- Guides a slide-out vial tray in a laboratory instrument, stops it at the back and carries its latch.
- Datum: x from the instrument's middle, y back from its front, z up from the bench.
- Tray: hollow underneath, its rim down to z = 26, but open at the rear up to z = 33 except for 9 at each end; x = -160.4 to -10.6, rear edge y = 180.4 when home; 2 kg of vials.
- Latch: bought ball plunger, 6 mm body, 6 to 12 N, acting on the tray's right side at y = 170, z = 40.
- Below: a plastic pan, top z = 15, up to y = 63, its front cut back in an arc from x = -64 at the front edge to y = 33.5 at x = 0; then a steel floor, top z = 10, with M3 nuts at (-128, 120) and (-43, 120).
- Sensor board 110 × 20 × 1.6, centred at (-85.5, 166), looks up at the tray; screws 50 either side, lead leaving below.
- A guard's foot ends at y = 28 over the right edge, underside about z = 47, and needs backing against door knocks.
- Room: x = -168 to -1; a side wall at x = -160 rises to z = 23.
- Solvent drips. 3,000 a year.

The part is a wide deck with rails, posts and seats, wetted now and then by solvent, so I mould it in polypropylene.

The deck is 2.5 mm thick with its top at z = 26. Ribs under it stand on the pan in front and on the floor behind, so 2 kg of vials do not bend it. The rails leave about 0.3 mm on each side of the tray. Their mouths flare over 10 mm, which lets the user find the way in. A low wall at the back stops the tray.

The right rail is taller, up to z = 46.7, because the latch sits in it. Its 5.92 mm seat is reamed after moulding, since a press fit needs a closer hole than the mould gives. A small upright on that rail backs the guard's foot.

Screws sit in 8 mm wells, with their heads near the floor, clear of the tray. Two bosses hold the sensor board on the deck, and a 16 × 8 mm opening passes its lead; a rib below covers 1 mm of it, which leaves 16 × 7 mm for the plug.

CAD program (CadQuery, mm):

```python
"""Tray base."""

import math
import cadquery as cq

WALL = 2.5
DRAFT = 1
PAN_Z = (1, 15)
FLOOR = 10
TRAY_X = (-160, -11)
TRAY_Y = (-13, 180)
TRAY_Z = (26, 51)
RAIL_FLARE = (1.2, 3, 10)
TRAY_BASE_SCREWS = [(x, 120) for x in (-128, -43)]
DETENT = (170, 40)
DETENT_SEAT = -9.4
DETENT_BORE = 5.92
CODE_BOARD = (-85.5, 166)
CODE_HOLES = [(-50, 0), (50, 0)]
CODE_PLUG = (34, -6.5)
GUARD_Z = (47, 181)


def level(z, x=0, y=0):
    return cq.Workplane("XY", origin=(x, y, z))


def rect(u0, u1, v0, v1, z):
    """A rectangle between two corners, at height z."""
    return level(z, (u0 + u1) / 2, (v0 + v1) / 2).rect(abs(u1 - u0), abs(v1 - v0))


CODE_BOSS, GUARD_FOOT = 9.5, 28


def tray_base_moulding():
    x0, x1, front, back, deck = TRAY_X[0] - 2.8, -3, 3, 186, TRAY_Z[0]
    under = deck - WALL
    stop = TRAY_Y[1] + (TRAY_Z[1] - 30) * math.tan(math.radians(DRAFT))
    body = rect(x0, x1, front, back, under).extrude(WALL)

    # rails, flared at the mouth
    left, right = TRAY_X[0] - 0.7, TRAY_X[1] + 0.8
    left_rail = [(x0, front), (left - RAIL_FLARE[0], front), (left, front + RAIL_FLARE[2]), (left, back), (x0, back)]
    right_rail = [(x1, front), (x1, back), (right, back), (right, front + RAIL_FLARE[2]), (right + RAIL_FLARE[1], front)]
    body = body.union(level(deck).polyline(left_rail).close().extrude(34 - deck, taper=DRAFT))
    body = body.union(level(deck).polyline(right_rail).close().extrude(GUARD_Z[0] - 0.3 - deck, taper=DRAFT))
    body = body.cut(
        rect(TRAY_X[1] + 2.7, x1 - 1.9, front + RAIL_FLARE[2] - 2, back - 2, under)
        .extrude(GUARD_Z[0] - 2.3 - under, taper=0.6)
    )

    # block and slot for the detent
    body = body.union(
        rect(TRAY_X[1] + 2, x1 - 1.2, DETENT[0] - 5, DETENT[0] + 5, GUARD_Z[0] - 2)
        .extrude(DETENT[1] - 5 - (GUARD_Z[0] - 2), taper=DRAFT)
    )
    body = body.cut(
        rect(TRAY_X[1] - 1, DETENT_SEAT + 0.12, DETENT[0] - 4, DETENT[0] + 4, GUARD_Z[0])
        .extrude(DETENT[1] - 4 - GUARD_Z[0], taper=DRAFT)
    )

    # backs the guard's foot against the door
    body = body.union(
        rect(TRAY_X[1] + 2, x1 - 1, GUARD_FOOT, GUARD_FOOT + 3, GUARD_Z[0] - 0.3).extrude(2.9, taper=DRAFT)
    )
    # the tray's stop
    body = body.union(rect(x0 + 1, TRAY_X[1] + 2, stop + 0.1, stop + 2.3, deck).extrude(30 - deck, taper=DRAFT))
    # ribs on the pan
    body = body.union(rect(-155, -66, front + 1.5, front + 3.5, under).extrude(PAN_Z[1] - under, taper=DRAFT))
    body = body.union(rect(-155, -14, 36, 38, under).extrude(PAN_Z[1] - under, taper=DRAFT))
    # skirt under the right rail's mouth; hangs free where the pan is cut back
    body = body.union(rect(TRAY_X[1] + 1.2, x1, front, front + 2, under).extrude(PAN_Z[1] - under, taper=DRAFT))
    # ribs on the floor
    body = body.union(
        level(under).pushPoints([(-84.5, y) for y in (90, 150, 182)]).rect(141, 2).extrude(FLOOR - under, taper=DRAFT)
    )

    # screw posts
    body = body.union(level(under).pushPoints(TRAY_BASE_SCREWS).circle(12 / 2).extrude(FLOOR - under, taper=DRAFT))
    body = body.cut(level(deck).pushPoints(TRAY_BASE_SCREWS).circle(8 / 2).extrude(FLOOR + 2 - deck, taper=DRAFT))
    body = body.cut(level(FLOOR).pushPoints(TRAY_BASE_SCREWS).circle(3.4 / 2).extrude(2))

    # bosses of the code board
    body = body.union(
        level(under, *CODE_BOARD).pushPoints(CODE_HOLES).circle(6 / 2).extrude(WALL - CODE_BOSS, taper=DRAFT)
    )
    body = body.cut(level(deck, *CODE_BOARD).pushPoints(CODE_HOLES).circle(2.4 / 2).extrude(-CODE_BOSS, taper=0.5))

    # way for the sensors' lead
    lead = (
        level(deck, CODE_BOARD[0] + CODE_PLUG[0], CODE_BOARD[1] - 20)
        .rect(16, 8)
        .extrude(-WALL)
        .edges("|Z")
        .fillet(1)
    )
    return body.cut(lead)


def make_tray_base():
    """The seat of the ball plunger is reamed."""
    seat = (
        cq.Workplane("YZ", origin=(DETENT_SEAT - 1, 0, 0))
        .center(*DETENT)
        .circle(DETENT_BORE / 2)
        .extrude(1 - DETENT_SEAT)
    )
    return tray_base_moulding().cut(seat)


result = make_tray_base()
```
